An oil tank on a mobile machine needs a cleaning opening in its roof. The roof is 3 mm steel sheet, 480 × 440 mm, too thin to hold threads or keep a gasket flat. Design the frame that is welded on top of it, round the opening.

A hand must pass through, holding a strainer of 60 mm diameter, and reach the tank's corners. The cover is 5 mm plate, on a 3 mm rubber gasket that is squeezed by 0.5 mm; both will follow your outline and hole pattern. The screws are M8 × 16. The oil is hot, not under pressure, and splashes against the roof as the machine walks. Nothing may seep out along the screws. One a year.

A 220 mm opening lets an arm through with a strainer in the hand. Round it I put a ring of 280 mm outside diameter, which gives the gasket a 30 mm wide face and stays well inside the roof.

Eight M8 screws on a 250 mm circle are 96 mm apart. That is close enough for a 5 mm cover to press evenly on soft rubber.

The thickness follows from the screws. Of their 16 mm, cover and squeezed gasket take 7.5 mm, so 8.5 mm goes into the thread. In 10 mm plate the tips stop short of the roof. The holes lie outside the opening, so the roof sheet closes them from below. Oil could still creep between sheet and ring to the threads, and up along the screws. The ring must therefore be welded to the sheet in an unbroken, oil-tight run round the edge of the opening; a weld round the outside alone would let the oil through.

S235 plate welds easily to the sheet. The ring is laser cut and tapped.

The model, in OpenSCAD:

```openscad
// Tank ring.

$fn = 360;

manhole_bore = 220;
manhole_d = 280;
manhole_pcd = 250;
manhole_bolts = 8;
t = 10;
hole_d = 8;
eps = 0.01;

difference() {
    cylinder(d = manhole_d, h = t);

    translate([0, 0, -eps])
        cylinder(d = manhole_bore, h = t + 2 * eps);

    for (k = [0 : manhole_bolts - 1])
        rotate([0, 0, 360 * k / manhole_bolts])
            translate([manhole_pcd / 2, 0, -eps])
                cylinder(d = hole_d, h = t + 2 * eps);
}
```
